- Top cover of a yard robot: keeps rain off the electronics and carries small fittings.
- x runs aft from the robot's middle, z up from the ground, in mm.
- Side panels' top edges: y ±80, z 539 from x −115 to 247; then to y ±112 at x ±415, z 471 at the nose, 504 at the tail. Their faces slope outward, 57 across for 63 down.
- Panels are 1.5 thick with a 1 mm seal behind. M4 screws at x −365, −85, 212, 372, 10 below the edge.
- Passing through: column 90 square, R15, at x 32; 12 mm pillars at (−343 and −242, ±36); a 14.5 mm plug at (−194, 0); leads needing 18 mm at (308, ±53) and (353, 0).
- 22 mm panel fittings at (386, ±72).
- 2.9 mm screws from below: (−291, ±40), (308, ±38), (308, ±68), (315, 0), (391, 0).
- A 3 mm doubler lies under the sheet at the six screws from x 308 aft.
- Column foot, lidar pedestal, antenna bases and the weather sensor's drum stand on the sheet, bedded in silicone, and cover the openings for column, pillars, plug and leads.
- Nose and tail panels: a 12 mm flange under each end of the sheet, with a 1 mm seal between.
- 100 a year.

A single 1.5 mm sheet of 5052 covers the whole top, so there is no joint across it for rain to find. Two cross bends, of about 13° and 12°, follow the panels' edges down to nose and tail.

Along each side a flange turns down behind the panel's slope, 2.5 mm inside its face, which leaves the 1 mm for the seal. A flange cannot follow a cross bend, so each side has three, with gaps of 14 and 17 mm at the bends. The gaps are filled with silicone. The end flanges run to 9 mm from nose and tail, where their feet are 2 mm clear of the end panels' swept wings. If they stopped 24 mm short, the seal would have nothing to press on there, and rain would get in through a slot about 3.5 mm wide beside the panel at each of the four corners. The last 9 mm are filled with silicone too, flush with the flange. This is done with the deck in place and before the side panels go on, so that these still come off freely.

Nobody can hold a nut behind a flange once the deck is on. The eight screw points are therefore 5.4 mm holes for clinch nuts.

The column's opening is 92 mm square, 1 mm clear all round. The pillars get 15 mm holes and the plug 22 mm, so the sheet touches none of them.

It is laser-cut with all its holes. The side flanges are folded first, then the slopes, and it is powder-coated with the eight clinch holes masked: the coat would take about 0.15 mm off their diameter, and the nuts would not go in.

The part in CadQuery (millimetres):

```python
"""Deck."""

from math import acos, degrees, hypot, tan
import cadquery as cq

CLINCH_HOLE = {3: 4.2, 4: 5.4}
SEAL_GAP = 1
UP = (0, 0, 1)


def grid(xs, ys):
    return [(x, y) for x in xs for y in ys]


def both(*values):
    return [s * v for v in values for s in (-1, 1)]


SKIN = 1.5
END_X = 415
FOLD_Y = 112
DECK_Z, DECK_Y, DECK_FRONT, DECK_REAR = 539, 80, -115, 247
WALL_Y = 137
CREASE_Z = 476
CREASE_NOSE = 443
FACET_SCREWS = (-365, -85, 212, 372)
TAIL_Z = DECK_Z - (FOLD_Y - DECK_Y) * (DECK_Z - CREASE_Z) / (WALL_Y - DECK_Y)
NOSE_Z = TAIL_Z - (CREASE_Z - CREASE_NOSE)
PANEL_HOLE = 22.3
SEAM_DROP = 17
DUCT_PORT = -194
PILLARS = grid((-343, -242), both(36))
PEDESTAL_SCREWS = grid([-291], both(40))
ANTENNA_X = 308
ANTENNA_Y = 53
ANTENNA_FEET = both(15)
ANTENNAS = grid([ANTENNA_X], both(ANTENNA_Y))
PUCK_X = 353
PUCK_FEET = both(38)
BUTTON_X = 386
BUTTON_Y = 72
DECK_PORT = 18
COLUMN_X = 32
COLUMN = 90
COLUMN_R = 15


def folded(t, outward, first, *flanges):
    """Sheet of thickness t behind flat panels, each given by its corners on the face that shows.
    A flange is (number of the panel it is bent from, corners); its first two corners lie on that panel's edge.
    Outward is the first panel's normal; every flange bends away from the face that shows."""
    r, panels, normals, bends = 2 * t, [list(first)], [cq.Vector(outward)], []
    spin = lambda ring: sum((a.cross(b) for a, b in zip(ring, ring[1:] + ring[:1])), cq.Vector()).normalized()
    for parent, corners in flanges:
        ring, own = panels[parent], list(corners)
        middle, along = (own[0] + own[1]) * 0.5, (own[1] - own[0]).normalized()
        spot = cq.Vertex.makeVertex(*middle.toTuple())
        k = min(range(len(ring)), key=lambda i: cq.Edge.makeLine(ring[i], ring[(i + 1) % len(ring)]).distance(spot))
        out = (ring[(k + 1) % len(ring)] - ring[k]).cross(spin(ring)).normalized()
        on = spin(own).cross(along)
        axis = out.cross(on).normalized()
        panels.append(own)
        normals.append(on.cross(axis).normalized())
        bends.append((parent, k, len(panels) - 1, out, on, axis, acos(out.dot(on)), middle))
    drawn = [list(ring) for ring in panels]
    for parent, k, child, out, on, axis, angle, middle in bends:  # each panel ends where its bend begins
        for panel, edge, way in ((parent, k, out * -1), (child, 0, on)):
            for corner, other in ((edge, edge - 1), (edge + 1, edge + 2)):
                count = len(drawn[panel])
                side = drawn[panel][other % count] - drawn[panel][corner % count]
                moved = side * (r * tan(angle / 2) / side.dot(way))
                panels[panel][corner % count] = panels[panel][corner % count] + moved
    solids = [
        cq.Solid.extrudeLinear(cq.Wire.makePolygon(ring, close=True), [], n * -t)
        for ring, n in zip(panels, normals)
    ]
    for parent, k, child, out, on, axis, angle, middle in bends:
        ring, n = panels[parent], normals[parent]
        pairs = ((ring[k], ring[(k + 1) % len(ring)]), panels[child][:2])
        spans = [sorted((p - middle).dot(axis) for p in pair) for pair in pairs]
        start = middle - out * (r * tan(angle / 2))
        a, b = start + axis * max(s[0] for s in spans), start + axis * min(s[1] for s in spans)
        centre = start - n * r
        profile = cq.Wire.makePolygon([a, b, b - n * t, a - n * t], close=True)
        solids.append(cq.Solid.revolve(profile, [], degrees(angle), centre, centre + axis))
    return cq.Workplane(obj=solids[0].fuse(*solids[1:], tol=1e-4).clean())


def deck_z(x):
    if x < DECK_FRONT:
        return DECK_Z + (NOSE_Z - DECK_Z) * (x - DECK_FRONT) / (-END_X - DECK_FRONT)
    return DECK_Z + (TAIL_Z - DECK_Z) * max(x - DECK_REAR, 0) / (END_X - DECK_REAR)


def crease_z(x):
    return CREASE_Z + (CREASE_NOSE - CREASE_Z) * min(x - DECK_FRONT, 0) / (-END_X - DECK_FRONT)


def deck(x, y=0):
    """The top of the deck at this place."""
    rise = deck_z(x + 1) - deck_z(x)
    return cq.Plane(origin=(x, y, deck_z(x)), xDir=(1, 0, rise), normal=(-rise, 0, 1))


def on_facet(x, drop, side=-1, behind=0):
    """A point of the slanted facet, so far under the deck's edge; behind moves it inboard."""
    z = deck_z(x) - drop
    return cq.Vector(x, side * (WALL_Y - (z - crease_z(x)) * (WALL_Y - DECK_Y) / (DECK_Z - CREASE_Z) - behind), z)


def facet(x, side):
    """The facet's face at one of its screws."""
    here = on_facet(x, 10, side)
    along = on_facet(x + 1, 10, side) - here
    return cq.Plane(origin=here, xDir=along, normal=along.cross(on_facet(x, 9, side) - here) * -side)


def pierce(body, planes, d, behind=0):
    for plane in planes:
        body = body.cut(cq.Workplane(plane).workplane(offset=0.2 - behind).circle(d / 2).extrude(-(SKIN + 0.4)))
    return body


def deck_screws():
    """Where tapping screws go up through the deck into the lidar's pedestal."""
    return [deck(x, y) for x, y in PEDESTAL_SCREWS]


def antenna_screws():
    """Where they go through doubler and deck into the antenna bases and the puck's drum."""
    return [deck(x, y + foot) for x, y in ANTENNAS for foot in ANTENNA_FEET] + [deck(PUCK_X + x) for x in PUCK_FEET]


def antenna_ports():
    return [deck(x, y) for x, y in ANTENNAS] + [deck(PUCK_X)]


def make_deck():
    """Sponge seals lie under its ends and on its flanges; the notches between the flanges, and the slots beyond them at the four corners, are filled with silicone."""
    behind = (SKIN + SEAL_GAP) * hypot(WALL_Y - DECK_Y, DECK_Z - CREASE_Z) / (DECK_Z - CREASE_Z)
    edge = lambda x, side, drop=0: on_facet(x, drop, side, behind)
    span = lambda a, b: [edge(a, -1), edge(a, 1), edge(b, 1), edge(b, -1)]
    runs = ((0, DECK_FRONT + 5, DECK_REAR - 5), (1, 9 - END_X, DECK_FRONT - 9), (2, DECK_REAR + 12, END_X - 9))  # the outer ends stay 2 clear of the end panels' wings
    flanges = [
        (panel, [edge(a, side), edge(b, side), edge(b, side, SEAM_DROP), edge(a, side, SEAM_DROP)])
        for panel, a, b in runs
        for side in (-1, 1)
    ]
    part = folded(SKIN, UP, span(DECK_FRONT, DECK_REAR), (0, span(DECK_FRONT, -END_X)), (0, span(DECK_REAR, END_X)), *flanges)
    half = COLUMN / 2 + 1
    part = part.cut(
        cq.Workplane("XY", origin=(COLUMN_X, 0, DECK_Z))
        .rect(2 * half, 2 * half)
        .extrude(-SKIN)
        .edges("|Z")
        .fillet(COLUMN_R + 1)
    )
    part = pierce(part, [facet(x, side) for x, side in grid(FACET_SCREWS, (-1, 1))], CLINCH_HOLE[4], SKIN + SEAL_GAP)
    part = pierce(part, [deck(x, y) for x, y in PILLARS], 15)
    part = pierce(part, [deck(DUCT_PORT)], 22)  # the lidar's plug passes
    part = pierce(part, antenna_ports(), DECK_PORT)
    part = pierce(part, [deck(BUTTON_X, y) for y in both(BUTTON_Y)], PANEL_HOLE)
    return pierce(part, deck_screws() + antenna_screws(), 3.2)


result = make_deck()
```
